Design the left side member, seen from in front, of a deck chair's seat frame, from the front edge down to the rear foot. Distances run along its centre line from the main pivot, positive rearwards.

- Pivot at 0: 8 mm barrel; its 15 × 2 mm head is sunk in the inner face, underside 18.2 mm from the outer face.
- Cross bars, 40 × 20 mm with 4 mm edge radii, at −335, −279 and 500, wide side along the rail, entering 15 mm.
- A loose 24 mm prop bar rests across the upper edge at 333, 453 or 573, its axis 17 mm above the centre line. It pushes down and rearwards with up to 570 N, at 67, 58 and 48 degrees to the rail. Let go just ahead of a seat, it should slide in.
- The pivot is then 292, 259 or 222 mm above the floor, the rail sloping 25, 22 or 18 degrees.
- The rear foot carries 310 N upwards; proof load 1.45 times that.
- Someone sitting on the front edge puts 550 N straight down on the rail through the bar at −335.
- Nothing beyond 680.
- Outdoors; 2,000 a year.

The seats for the prop bar cut into the rail just where the foot load bends it, so they settle the section. At the first seat, 280 N square to the rail × 310 mm gives 87 N m. From a 40 × 22 mm beech rail a notch 15 mm deep leaves 25 mm, which sees about 39 MPa, and 57 MPa at proof. Damp beech breaks at about 65 MPa, so I ask for straight, clear grain.

Someone on the front edge bends the rail the other way, most with the prop bar in the last seat: 550 N × 315 mm gives 173 N m at the pivot. The full depth there, less hole and recess, sees about 31 MPa. The first notch then gets about 77 N m and sees 35 MPa. That is less than the 39 MPa from the foot, but the foot presses the notch shut and this load pulls it open. Beech notched on its stretched side can split along the grain well below 65 MPa, so the sum doesn't clear the notch. Before the series, damp rails must be loaded this way until they break, to show how far above 550 N they hold.

Each notch is 25 mm wide with a round floor. The rear of that floor takes the bar's thrust, and rises into a wall square to the rail. In front, a 15 degree ramp leads the bar in; the lip behind is rounded 2 mm.

The rail is sawn from planed stock to 1,046 mm and routed. Three blind mortises, 15 mm deep, take the bars at full section. The pivot hole is 8.2 mm, with a recess 16 mm across and 4.5 mm deep that leaves 0.7 mm under the barrel's head for swelling.

CAD program (OpenSCAD, mm):

```openscad
// Seat rail left.

$fn = 96;

RAIL_W = 40;
RAIL_T = 22;
BAR_W = 40;
BAR_T = 20;
EDGE_R = 4;
CORNER_R = 5;
MORTISE_DEPTH = 15;  // the bars go in at their full section and seat on the mortises' floors
GLUE_PLAY = 0.2;
MORTISE_W = BAR_W + GLUE_PLAY;
MORTISE_T = BAR_T + GLUE_PLAY;
MORTISE_R = EDGE_R + GLUE_PLAY / 2;
SLOT = 16;  // between the paired bars that hold the sling
PAIR = [for (side = [-1, 1]) side * (SLOT + BAR_W) / 2];
SEAT_KNEE = 398;
SEAT_FOOT = 648;
KNEE_SLOT = -307;
REAR_BAR = 500;
SEAT_MORTISES = [for (x = [KNEE_SLOT + PAIR[0], KNEE_SLOT + PAIR[1], REAR_BAR]) [x, 0]];
NOTCH_COUNT = 3;
NOTCH_FIRST = 333;
NOTCH_PITCH = 120;
NOTCH_W = 25;
NOTCH_DEPTH = 15;
NOTCH_LIP_R = 2;
NOTCH_RAMP = 15;
NOTCHES = [for (i = [0 : NOTCH_COUNT - 1])
    [NOTCH_FIRST + i * NOTCH_PITCH, (RAIL_W + NOTCH_W) / 2 - NOTCH_DEPTH]];
PIVOT_HOLE = 8.2;
RECESS_D = 16;
RECESS_DEPTH = 4.5;

NOTCH_R = NOTCH_W / 2;
NOTCH_EDGE = NOTCH_DEPTH - NOTCH_R;
RAMP_FOOT = polar(NOTCH_R, -90 - NOTCH_RAMP);
RAMP_TOP = [RAMP_FOOT[0] - (NOTCH_EDGE - RAMP_FOOT[1]) / tan(NOTCH_RAMP), NOTCH_EDGE];

eps = 0.01;

function polar(length, angle) = [length * cos(angle), length * sin(angle)];

function arc(centre, r, start, end) =
    let (steps = ceil($fn * abs(end - start) / 360))
    [for (i = [0 : steps]) centre + polar(r, start + (end - start) * i / steps)];

// Upright post with rounded rims, one for each corner of the rail
module rail_corner() {
    x = CORNER_R - EDGE_R;
    y = RAIL_T / 2 - EDGE_R;
    rotate_extrude()
        polygon(concat(
            [[0, -RAIL_T / 2]],
            arc([x, -y], EDGE_R, -90, 0),
            arc([x, y], EDGE_R, 0, 90),
            [[0, RAIL_T / 2]]
        ));
}

module rail_blank(start, end) {
    hull()
        for (x = [start + CORNER_R, end - CORNER_R], y = [-1, 1])
            translate([x, y * (RAIL_W / 2 - CORNER_R), 0])
                rail_corner();
}

module notch_cutter() {
    lip_x = NOTCH_R + NOTCH_LIP_R;
    lip_y = NOTCH_EDGE - NOTCH_LIP_R;
    linear_extrude(2 * RAIL_T, center = true)
        polygon(concat(
            arc([0, 0], NOTCH_R, -90 - NOTCH_RAMP, 0),
            arc([lip_x, lip_y], NOTCH_LIP_R, 180, 90),
            [[lip_x, NOTCH_W], [RAMP_TOP[0], NOTCH_W], RAMP_TOP]
        ));
}

module mortises() {
    for (p = SEAT_MORTISES)
        translate([p[0], p[1], RAIL_T / 2 - MORTISE_DEPTH])
            linear_extrude(MORTISE_DEPTH + eps)
                offset(r = MORTISE_R)
                    offset(delta = -MORTISE_R)
                        square([MORTISE_W, MORTISE_T], center = true);
}

module pivot_hole() {
    cylinder(d = PIVOT_HOLE, h = RAIL_T + 2 * eps, center = true);
    translate([0, 0, RAIL_T / 2 - RECESS_DEPTH])
        cylinder(d = RECESS_D, h = RECESS_DEPTH + eps);
}

difference() {
    rail_blank(-SEAT_KNEE, SEAT_FOOT);
    mortises();
    for (p = NOTCHES)
        translate([p[0], p[1], 0])
            notch_cutter();
    pivot_hole();
}
```
